- The dark pupil in a robot's glowing eye. No light may leak through it.
- Datum: the pupil's axis, distances from the front face of the LED board.
- Board: has an 11 mm hole on this axis; the LEDs stand around it.
- Front pane: from 10.4 to 13.4 mm, with an 11.7 mm hole. It goes on last and is the only thing in front.
- The pupil should stand slightly proud of the pane.
- A second version, with an opening in front, must fit over a camera lens 8 mm across, which reaches to 11.1 mm; both should come from the same set-up.
- No load. Warm from the LEDs. 50 a year.

Board and pane can hold this piece between them, so it needs no fastening. A body 14 mm across covers the board's 11 mm hole and can't pass the pane's 11.7 mm one. It is 10 mm long, 0.4 mm less than the gap, so the pane never presses on the board.

From there an 11.5 mm nose goes through the pane with 0.1 mm a side and ends 0.5 mm proud of it, its edge chamfered. When the head looks down, the piece can slide forward by its 0.4 mm of play and then stands 0.9 mm proud.

Black acetal is opaque at these thicknesses, turns cleanly and doesn't mind the warmth. An 8.5 mm bore from behind, 11.9 mm deep, would clear the lens and leaves a closed front of 2 mm. The camera's version then needs only one more hole through that front.

The part in build123d (millimetres):

```python
"""Pupil cap."""

from build123d import *

LEAD_IN = 0.4
DIFFUSER_Z, DIFFUSER_T = 19, 3
PUPIL_D = 11.5
PUPIL_PROUD = 0.5
SHIELD_D = 14
SHIELD_BORE = 8.5
SHIELD_FRONT = 2
RING_Z = 7.4
RING_T = 1.2
SHIELD_BODY, SHIELD_L = DIFFUSER_Z - 0.4 - RING_Z - RING_T, DIFFUSER_Z + DIFFUSER_T + PUPIL_PROUD - RING_Z - RING_T
ABOVE = (Align.CENTER, Align.CENTER, Align.MIN)

with BuildPart() as cap:
    Cylinder(SHIELD_D / 2, SHIELD_BODY, align=ABOVE)
    Cylinder(PUPIL_D / 2, SHIELD_L, align=ABOVE)
    chamfer(cap.edges().sort_by(Axis.Z)[-1], LEAD_IN)
    Cylinder(SHIELD_BORE / 2, SHIELD_L - SHIELD_FRONT, align=ABOVE, mode=Mode.SUBTRACT)

result = cap.part
```
